A lidar stands out from a sweeper's roof on a stalk. The plastic roof can't carry it, so this part holds the stalk from the frame below.

Datum: the middle of the stalk's foot, on its underside; x runs along the stalk.
- The roof skin is 3.5 mm thick there, with steel spacers through it.
- Four M6 screws come down at x = -17 and 14, y = ±22.
- The lidar's lead, with a 15 mm plug, comes in from the side and up at x = 12.
- The frame's tube is 25 mm wide, with its top 66 mm down. It runs at 26° to x, and its centreline passes 5 mm outboard.
- Room under the roof: 76 x 70 mm.

Someone may pull the lidar sideways with 200 N, 292 mm out and 51 mm up. Yearly number: 400.

The sideways pull twists the seat, and the two short welds on the tube have to hold it. I fold a U from S235 sheet, 66 mm wide and 64 mm long, whose legs stand on the tube 62 mm apart between their middles.

The pull's 58 N m puts 940 N on each leg, and its direct share adds 100 N to the one nearer the lidar. With the pull's height, that leg takes about 74 N m where the weld holds 28 mm of it. In 4 mm sheet that is about 145 MPa, which leaves a margin to the 235 MPa yield for a jerk.

The flat top lies 3.5 mm under the stalk's foot, right against the spacers. It has four 9 mm holes for M6 rivet nuts and an 18 mm hole that passes the plug. Both ends of the U stay open, so the lead comes in from the side under the top. The blank is laser-cut, bent twice, welded and powder coated. It is symmetrical about the stalk, so it fits either side.

The part in CadQuery (millimetres):

```python
"""Rear stalk seat."""

import cadquery as cq

WALL = 3.5
STALKS = [(277, -722, 1144, -66), (285, -25, 1156, 64)]  # foot and heading of the left stalks
STALK_BOLTS = [(x, y) for x in (-17, 14) for y in (-22, 22)]
SEAT_T = 4
STALK_CABLE = (12, 0)
RIVET_NUTS = {5: (7, 4, 10), 6: (9, 5, 12), 8: (11, 5.5, 14.5)}  # by thread: hole, neck, length as set
NUT_HOLE = {d: sizes[0] for d, sizes in RIVET_NUTS.items()}
CABLE_HOLE = 18
BEND_R = {2: 2.5, 3: 3.5, 4: 5, 5: 6}  # inner radius by thickness
POST = (25, 25, 2)
POST_TOP = 1065

pad_z = STALKS[1][2]

drop = POST_TOP + POST[1] - pad_z
height = -WALL - drop

inside = (
    cq.Workplane("XY", origin=(0, 0, drop))
    .box(66 - 2 * SEAT_T, 64, height - SEAT_T, centered=(True, True, False))
    .edges("|Y and >Z")
    .fillet(BEND_R[SEAT_T])
)
seat = (
    cq.Workplane("XY", origin=(0, 0, drop))
    .box(66, 64, height, centered=(True, True, False))
    .edges("|Y and >Z")
    .fillet(BEND_R[SEAT_T] + SEAT_T)
    .cut(inside)
)
seat = (
    seat.faces(">Z")
    .workplane(origin=(0, 0, -WALL))
    .pushPoints(STALK_BOLTS)
    .hole(NUT_HOLE[6])
    .faces(">Z")
    .workplane(origin=(0, 0, -WALL))
    .pushPoints([STALK_CABLE])
    .hole(CABLE_HOLE)
)

result = seat
```
